A running robot needs a light skin over the rear of its torso, which a fitter can take off backward while the cables at its lower edge stay plugged in. From the middle of the pelvis's top (x left, y back, z up), the torso is 220 mm wide up to z = 316 and then slopes in by 15°; two corner posts offer faces at x = ±103, y = 84, and a 4 mm top plate has its upper face at z = 445.5, with a 108 mm neck flange centred at y = 4. Sheet side frames fill the sides out to y = ±84 up to z = 324. A computer 108 mm wide stands out to y = 105 between z = 177 and 419, and cables rise at z = 122 across x = ±72. On the computer's top two M4 screws hold a 5 mm antenna boom, which is 92 mm wide where it passes the skin and spreads to x = ±182 behind y = 120. The skin carries only its own weight in running shocks, and 20 are needed a year.

The skin is curved, has windows and is needed only 20 times a year, so it is printed in PA12 powder without a mould, and painted. Its wall is 2.5 mm.

The opening decides whether it comes off. It is 112 mm wide up to z = 430, which gives the computer 2 mm at each side and ends 6 mm above the antenna boom. Behind the skin the boom is wider than the opening, so the fitter first unplugs the antennas and takes the boom off by its two screws. Below, it widens to 152 mm, 4 mm clear of the outermost cables, and it runs out through the lower edge. Without that open end, a strip of shell would be caught by the rising cables.

The sides are cut away 0.3 mm clear of the side frames, and the top round the neck flange. Two M3 screws go down into the top plate at x = ±60, and two more through bosses into the corner posts at z = 146. Four windows at each side of the opening, three of them triangular, let air through and save mass.

The part in CadQuery (millimetres):

```python
"""Back shell."""

import math
import cadquery as cq

SHOULDER_TILT = 15
PRINT_FIT = 0.3
M3_CLEARANCE = 3.4
M3_CAP_HEAD = 5.5

TORSO_HALF, TORSO_DEEP, TORSO_TOP, WAIST_SEAM, ARMPIT, SIDE_T, SIDE_HALF, SHELL = 110, 95, 448, 122, 316, 3, 84, 2.5
TORSO_ROWS = [(WAIST_SEAM + 1, 95, 74, 97, 74, 97), (285, 95, 52, 113, 62, 106), (ARMPIT, 95, 53, 112.5, 62, 106), (380, 93, 66, 111, 62, 104),
              (412, 85, 60, 99, 60, 95), (434, 73, 56, 84, 56, 82), (444, 63, 54, 72, 54, 71), (TORSO_TOP, 56, 52, 62, 52, 62)]  # z, corner depth, breast half width and depth, back half width and depth
SIDE_EDGE = [(SIDE_HALF, 0), (SIDE_HALF, ARMPIT + 8), (82, 380), (73, 412), (60, 434), (50, 436.5)]  # y, z
TOP_PLATE_T = 4
TOP_PLATE_Z = TORSO_TOP - SHELL - TOP_PLATE_T
POST = (8, 12)
POST_X = TORSO_HALF - SIDE_T - POST[0] / 2
BACK_WINDOWS = [[(66, 400), (80, 392), (96, 326), (66, 336)], [(67, 326), (99, 314), (67, 282)], [(99, 302), (68, 270), (99, 226)], [(70, 254), (99, 212), (73, 176)]]
BACK_OPENING = [(76, WAIST_SEAM), (76, 146), (56, 166), (56, 430)]  # open downward, so that the shell comes off over the harness
HEAD_Y = 4
NECK_FLANGE = 108

ROOF_SCREWS = [(x, 44) for x in (-60, 60)]  # x, y
BACK_SCREWS = [(s * POST_X, 146) for s in (1, -1)]  # x, z
BACK_SCREW_SEAT, BACK_SCREW_SUNK = SIDE_HALF + 5, 9


def side_x(z):
    return TORSO_HALF - max(z - ARMPIT, 0) * math.tan(math.radians(SHOULDER_TILT))


def mirrored(corners):
    return [(-c[0], *c[1:]) for c in reversed(corners)]


def outline(corners, z):
    """A closed wire at height z; a corner's third number is its radius."""
    arcs = []
    for before, corner, after in zip(corners[-1:] + corners[:-1], corners, corners[1:] + corners[:1]):
        here, r = cq.Vector(corner[0], corner[1], z), corner[2]
        back = (cq.Vector(before[0], before[1], z) - here).normalized()
        ahead = (cq.Vector(after[0], after[1], z) - here).normalized()
        half_angle = back.getAngle(ahead) / 2
        reach = r / math.tan(half_angle)
        middle = here + (back + ahead).normalized() * (r / math.sin(half_angle) - r)
        arcs.append((here + back * reach, middle, here + ahead * reach))
    edges = []
    for arc, following in zip(arcs, arcs[1:] + arcs[:1]):
        edges += [cq.Edge.makeThreePointArc(*arc), cq.Edge.makeLine(arc[2], following[0])]
    return cq.Wire.assembleEdges(edges)


def torso_form(wall=0.0):
    sections = []
    for k, (z, corner, breast, ahead, back, behind) in enumerate(TORSO_ROWS):
        lean = wall * (1.4 if z > 420 else 1)
        half = [(breast, lean - ahead, 12), (side_x(z) - wall, lean - corner, 8 - wall), (side_x(z) - wall, corner - lean, 8 - wall), (back, behind - lean, 12)]
        drop = wall if k in (0, len(TORSO_ROWS) - 1) else 0.4 * wall * (z > 440)
        sections.append(outline(half + mirrored(half), z - drop))
    return cq.Workplane(obj=cq.Solid.makeLoft(sections, True))


def torso_shell():
    """The back half of the skin, open for the side frames and the neck."""
    edge = [(y + PRINT_FIT, z + PRINT_FIT) for y, z in SIDE_EDGE] + [(SIDE_EDGE[-1][0] + PRINT_FIT, TORSO_TOP - SHELL)]
    back_half = cq.Workplane("XY", origin=(0, 0.2, 0)).box(240, 129.8, 460, centered=(True, False, False))
    sides = cq.Workplane("YZ").polyline(edge + mirrored(edge)).close().extrude(120, both=True)
    neck = (
        cq.Workplane("XY", origin=(0, HEAD_Y, TOP_PLATE_Z))
        .circle(NECK_FLANGE / 2 + PRINT_FIT)
        .extrude(TORSO_TOP - TOP_PLATE_Z)
        .union(
            cq.Workplane("XY", origin=(0, HEAD_Y / 2, TOP_PLATE_Z))
            .rect(NECK_FLANGE + 2 * PRINT_FIT, HEAD_Y)
            .extrude(TORSO_TOP - TOP_PLATE_Z)
        )
    )
    return torso_form().cut(torso_form(SHELL)).intersect(back_half).cut(sides).cut(neck)


def make_back_shell():
    back = torso_shell()

    for corners in BACK_WINDOWS:
        window = (
            cq.Workplane("XZ", origin=(0, SIDE_HALF + 2, 0))
            .polyline(corners).close()
            .extrude(SIDE_HALF + 2 - 130)
            .edges("|Y").fillet(2.5)
        )
        back = back.cut(window).cut(window.mirror("YZ"))

    opening = (
        cq.Workplane("XZ", origin=(0, 60, 0))
        .polyline(BACK_OPENING + mirrored(BACK_OPENING)).close()
        .extrude(-70)
        .edges("|Y").edges("not <Z").fillet(4)
    )
    back = back.cut(opening)

    bosses = (
        cq.Workplane("XZ", origin=(0, SIDE_HALF, 0))
        .pushPoints(BACK_SCREWS)
        .circle(4.2)
        .extrude(SIDE_HALF - (TORSO_DEEP - 1.6))
    )
    back = back.union(bosses)

    return (
        back
        .copyWorkplane(cq.Workplane("ZX", origin=(0, BACK_SCREW_SEAT + BACK_SCREW_SUNK, 0)))
        .pushPoints([(z, x) for x, z in BACK_SCREWS])
        .cboreHole(M3_CLEARANCE, M3_CAP_HEAD + 0.6, BACK_SCREW_SUNK)
        .copyWorkplane(cq.Workplane("XY", origin=(0, 0, TORSO_TOP)))
        .pushPoints(ROOF_SCREWS)
        .hole(M3_CLEARANCE)
    )


result = make_back_shell()
```
